This part closes the top of a bending machine's head, behind the cylinder's mounting plate. Distances run rearward from that plate's rear edge, and sideways from the centre line.

- A back plate, from 70 to 90 mm, offers its flat top as support. It has M12 threads for lifting eyes at 80 mm, 45 mm to each side.
- The outer cover's flanges slope 39 degrees from upright on both sides and end at 92 mm. Their inside faces are 254.4 mm apart at a level 9.3 mm below the back plate's top.
- At that level M6 x 12 screws enter square to each slope, at 25 and 80 mm. The rear ones find threads in the back plate, whose sloping edge lies 3.5 mm inside the cover's flange; slotted shims fill what this part leaves of that gap. The front ones have nothing behind them.
- A sliding shutter, 116 mm wide, rises between 3 and 7.3 mm. A light leaf on it drops until its 14 mm rearward lip rests on this part.
- Keep out scale and fingers. 150 a year.

The gap to close is a flat top between two slopes, so one folded sheet does it: 2 mm DC01, laser cut, with a flange bent down each side at the cover's 39 degrees. The flanges lie under the cover and are 30 mm long, enough to take the screws.

The sheet is 89 mm deep. It starts 3 mm behind the cylinder plate and ends level with the cover. A notch 120 mm wide and 7 mm deep in the front edge lets shutter and leaf through with 2 mm at each side; the leaf's lip then lands on the sheet behind the notch.

Each flange has two different holes. The front one is 8.7 mm, for a pressed-in clinch nut, since there is no plate behind it. The rear one is a 6.6 mm clearance hole, as that screw goes on through a 1.5 mm shim into the back plate. Two 13.5 mm holes let the lifting eyes reach their threads, so the sheet carries no lifting load.

The part in build123d (millimetres):

```python
"""Head lid. Shuts the head behind the cylinder plate; its flanges lie under the cover.

y = 0 is the lid's front edge, 3 mm behind the cylinder plate; z = 0 is the machine's deck, 476 mm below the lid's top.
"""

import math
from build123d import *

def sin(degrees):
    return math.sin(math.radians(degrees))


def cos(degrees):
    return math.cos(math.radians(degrees))


def tan(degrees):
    return math.tan(math.radians(degrees))


RIGHT = (1, 0, 0)
REAR = (0, 1, 0)
UP = (0, 0, 1)
DOWN = (0, 0, -1)
ORIGIN = (0, 0, 0)
SIDES = (1, -1)
CUT = Mode.SUBTRACT
CLEAR = {4: 4.5, 5: 5.5, 6: 6.6, 8: 9, 10: 11, 12: 13.5}
CLINCH_HOLE = {4: 5.4, 6: 8.7}
BASE_W = 630
BASE_H = 720
HALF = BASE_W / 2
SHEET = 2
SHOULDER_Z = 956
COVER_TOP = 1196
SLOPE = 39
COVER_END = 222
BACK_Y = 200
BACK_T = 20
BACK_MID = BACK_Y + BACK_T / 2
LIFTING_X = 45  # two M12 for eye bolts, which go in through the head lid
SLOPE_SCREW_ZS = (971, 1074, 1186)
LID_Y, LID_SCREW_Y, LID_FOOT_Z = 133, 155, 1174
SHUTTER_W = 116
SHUTTER_WAY_W = SHUTTER_W + 4
LID_NOTCH = 7


def at(point, axis=UP, x_dir=None):
    """The place at a point whose z runs along axis."""
    return Location(Plane(origin=point, x_dir=x_dir or (UP if abs(Vector(axis).Z) < 1e-6 else RIGHT if abs(Vector(axis).X) < 1e-6 else REAR), z_dir=axis))


def rounded(width, height, radius, plane=Plane.XY, centre=(0, 0)):
    with BuildSketch(plane) as sketch:
        with Locations(centre):
            RectangleRounded(width, height, radius)
    return sketch.sketch


def folded(points, t, plane):
    """Section of a sheet whose outside runs anticlockwise through the points; the inside radius is one thickness."""
    outer = [Vector(*p) for p in points]
    lefts = [Vector(a.Y - b.Y, b.X - a.X).normalized() for a, b in zip(outer, outer[1:])]
    inner = [p + (m + n) * (t / (1 + m.dot(n))) for p, m, n in zip(outer, lefts[:1] + lefts, lefts + lefts[-1:])]
    with BuildSketch(plane) as sketch:
        with BuildLine():
            FilletPolyline(*outer, radius=2 * t)
            FilletPolyline(*inner, radius=t)
            Line(outer[0], inner[0])
            Line(outer[-1], inner[-1])
        make_face()
    return sketch.sketch


def holes(starts, along, *section):
    """Holes of one half section, (diameter, depth) from the mouth inward."""
    face = Face(Wire.make_polygon([ORIGIN, *((d / 2, 0, z) for d, z in section)]))
    with Locations(*[at(start, along) for start in starts]):
        add(Solid.revolve(face, 360, Axis.Z), mode=CUT)


def bore(starts, along, d, depth):
    holes(starts, along, (d, 0), (d, depth), (0, depth))


def gable(slope, top, inset=0.0, foot=0):
    """Foot, shoulder and top corner of the head's right half, with heights from the deck."""
    knee = SHOULDER_Z - inset * tan(slope / 2)
    return [(HALF - inset, foot), (HALF - inset, knee - BASE_H), (HALF - inset - (top - knee) * tan(slope), top - BASE_H)]


def both_halves(points):
    return [*points, *((-x, z) for x, z in reversed(points))]


def on_slope(side, y, z, inset=0.0):
    """A point under the cover's slope, with its height from the deck, and the way inward there."""
    inward = Vector(-side * cos(SLOPE), 0, -sin(SLOPE))
    return Vector(side * (HALF - (z - SHOULDER_Z) * tan(SLOPE)), y, z - BASE_H) + inward * inset, inward


foot = on_slope(1, 0, LID_FOOT_Z, SHEET)[0]
with BuildPart() as part:
    extrude(folded(both_halves([(foot.X, foot.Z), gable(SLOPE, COVER_TOP, SHEET)[2]]), SHEET, Plane.XZ), COVER_END - LID_Y, dir=REAR)
    bore([(s * LIFTING_X, BACK_MID - LID_Y, COVER_TOP - BASE_H) for s in SIDES], DOWN, CLEAR[12], SHEET)
    extrude(rounded(SHUTTER_WAY_W, 2 * LID_NOTCH, 1, Plane.XY.offset(COVER_TOP - BASE_H)), SHEET, dir=DOWN, mode=CUT)  # shutter and leaf rise through it
    for s in SIDES:
        for y, d in ((LID_SCREW_Y, CLINCH_HOLE[6]), (BACK_MID, CLEAR[6])):
            start, inward = on_slope(s, y - LID_Y, SLOPE_SCREW_ZS[-1], SHEET)
            bore([start], inward, d, SHEET)

result = part.part
```
